Drivers set the charging current with a single key, pressed by a gloved finger with under 5 N. Design that key. It sits in the lid of a mains control box outdoors, -25 to +40 °C, so it must insulate and not feed a flame.

Zero is the lid's inner face on the key's axis, with outward positive. The lid is 2.6 mm thick there and has a 9.5 mm hole. Ribs leave a circle of 14 mm behind it. The panel's front face, with which the key should lie level, is at 5.1 mm.

A silicone seal holds the key with a lip 0.8 mm thick, bore 7.2 mm, between 3.4 and 4.2 mm; above the lip its bore is 8.8 mm. It pushes a pressed key back with about 0.7 N, and the key must not come out. The switch's button is 3.5 mm across, with its top at -1.4 mm, and moves 0.25 mm at 2.6 N. It must be free at rest. Yearly need: 30,000.

The key links finger, seal and switch, and the lengths between them matter most. I mould it in flame-retardant PC, which is stiff, insulating and tough in the cold.

The stem is 9 mm across, with 0.25 mm of room all round in the lid's hole, and ends level with the panel. A 12 mm flange behind the lid overlaps the hole by 1.25 mm and stops the key against the seal's push.

A 2.4 mm post in the middle presses the switch. It ends 0.4 mm short of the button, so small errors in height can't hold the switch down. The full stroke is then 0.65 mm. Switch and seal together ask for about 3.3 N (2.6 + 0.7).

Round the post the stem is hollow from behind. That leaves walls of about 1.7 mm (1.2 mm at the foot of the seal's groove) and a 1.6 mm roof, where a solid 9 mm stem would sink as it cools. The seal's lip sits in a groove 0.8 mm high with a 7.8 mm neck, formed by two slides. The gate is on the flange, hidden behind the lid.

The part in CadQuery (millimetres):

```python
"""Key. z = 0 is the back of the control box; the lid's inner face, the brief's zero, is at z = 54.9."""

from math import radians, tan
import cadquery as cq

DRAFT = 0.6
BOX_H = 60
PANEL_T = 0.5
PANEL_Z = BOX_H - PANEL_T
LEDGE_Z = 54.9
BUTTON_D = 9
BUTTON_NECK = 7.8
BUTTON_PLAY = 0.4
LIP_TOP, LIP_FOOT = -0.4, -1.2  # the key seal's lip, from the panel's underside
FRONT_TOP = 44
SWITCH_H = 9.5


def turn(*profile):
    """A body of revolution about z from (radius, z) corners."""
    return cq.Workplane("XZ").polyline(profile).close().revolve(360, (0, 0, 0), (0, 1, 0))


foot, neck, roof = FRONT_TOP + SWITCH_H + BUTTON_PLAY, BUTTON_NECK / 2, BOX_H - 1.6
flange = BUTTON_D / 2 + 1.5
top = BUTTON_D / 2 - (BOX_H - LEDGE_Z) * tan(radians(DRAFT))

key = turn(
    (0, foot),
    (flange, foot),  # stop flange
    (flange, LEDGE_Z),
    (BUTTON_D / 2, LEDGE_Z),
    (top, BOX_H),
    (0, BOX_H),
)
key = key.faces(">Z").edges().fillet(0.4)
key = key.cut(
    turn(
        (neck, PANEL_Z + LIP_TOP),
        (BUTTON_D, PANEL_Z + LIP_TOP),
        (BUTTON_D, PANEL_Z + LIP_FOOT),
        (neck, PANEL_Z + LIP_FOOT),
    )
)
key = key.cut(turn((1.2, foot), (2.8, foot), (2.7, roof), (1.3, roof)))

result = key
```
